- Job: gives lift high in the nose of a pool robot, so that it settles upright.
- Lift needed: at least 1.4 N each, in fresh water.
- Seat: a plastic roof with a post on it, 8.8 mm across and 11.5 mm high, with a 3.1 mm screw pilot down its middle. The roof is level from the front to 6 mm behind the post's axis; from there it curves down, and is 2 mm lower at 22 mm.
- Room, measured from the post's axis: 42 mm to each side (a second float stands beyond), 25 mm to front and rear, 60 mm up from the roof.
- Fitted and removed from above, with a screwdriver.
- Environment: always flooded in use, in chlorinated or salted water down to 2.5 m, which is 0.25 bar.
- Number: 40,000 a year.

1.4 N means at least 143 cm³ of displaced water, and more to carry the foam itself, so the block nearly fills its room: 82 × 44 × 52 mm. Less its hole and taper, that leaves about 167 cm³, or 1.6 N. Foam of 0.06 g/cm³ weighs 10 g, or 0.1 N, so the lift is 1.5 N.

Closed-cell foam, blown in a shut mould, takes up little water. It must be a stiff grade: at 0.25 bar the block may shrink by 14 cm³, or 8 %, before its lift falls under 1.4 N, and a soft foam can shrink by more. The sides lean 1.5° to leave the mould, the upright corners have a radius of 8 and the top edge one of 4.

A 9.1 mm hole slips over the post. Above it, a well about 15 mm wide lets a 12 mm washer and a driver down to a floor 12 mm thick. The post is 11.5 high, so the washer squeezes the foam by 0.5 mm and then stops on the post. The float can't rattle, and the screw can't crush it.

The model, in build123d:

```python
"""Float."""

import math
from build123d import *

DRAFT = 1
PLAY = 0.3  # the hole's clearance on the post, on the diameter
BOSS_D = 8.8
FLOAT_SIZE = (82, 44, 52)
FLOAT_FLOOR = 12


def tan(degrees):
    return math.tan(math.radians(degrees))


def sin(degrees):
    return math.sin(math.radians(degrees))


def facing_up(edges):
    face = Face(Wire(edges))
    return face if face.normal_at().Z > 0 else -face


def contour(*corners):
    """A sketch through corners (x, y), or (x, y, radius) where they are rounded."""
    points, stops = [Vector(c[:2]) for c in corners], []
    for k, c in enumerate(corners):
        p = points[k]
        a, b = (points[k - 1] - p).normalized(), (points[(k + 1) % len(points)] - p).normalized()
        r, half = c[2] if len(c) > 2 else 0, a.get_angle(b) / 2
        stops.append((p + a * (r / tan(half)), p + (a + b).normalized() * (r / sin(half) - r), p + b * (r / tan(half))) if r else (p,))
    edges = []
    for stop, following in zip(stops, stops[1:] + stops[:1]):
        if len(stop) == 3:
            edges.append(Edge.make_three_point_arc(*stop))
        edges.append(Edge.make_line(stop[-1], following[0]))
    return facing_up(edges)


def patch(x0, x1, y0, y1, r=0, inset=0):
    x0, x1, y0, y1 = min(x0, x1) + inset, max(x0, x1) - inset, min(y0, y1) + inset, max(y0, y1) - inset
    return contour(*((x, y, r and r - inset) for x, y in ((x0, y0), (x1, y0), (x1, y1), (x0, y1))))


def peg(d, base, tip, draft=DRAFT):
    """A boss or core pin, d across at its base, that narrows toward its tip."""
    way = Vector(tip) - Vector(base)
    return Solid.make_cone(d / 2, d / 2 - way.length * tan(draft), way.length, Plane(base, z_dir=way))


def pad(x0, x1, y0, y1, z0, z1, r=0, draft=DRAFT):
    """A rib, pad or pocket that narrows from z0 toward z1."""
    sections = [Pos(Z=z) * patch(x0, x1, y0, y1, r, abs(z - z0) * tan(draft)) for z in (z0, z1)]
    return Solid.make_loft([s.outer_wire() for s in sections], ruled=True)


x, y, z = FLOAT_SIZE
with BuildPart() as block:
    add(pad(-x / 2, x / 2, -y / 2, y / 2, 0, z, 8, 1.5))
    fillet(block.faces().sort_by(Axis.Z)[-1].edges(), 4)
    add([peg(BOSS_D + PLAY, (0, 0, -1), (0, 0, FLOAT_FLOOR + 1)), peg(16, (0, 0, z + 1), (0, 0, FLOAT_FLOOR))], mode=Mode.SUBTRACT)

result = block.part
```
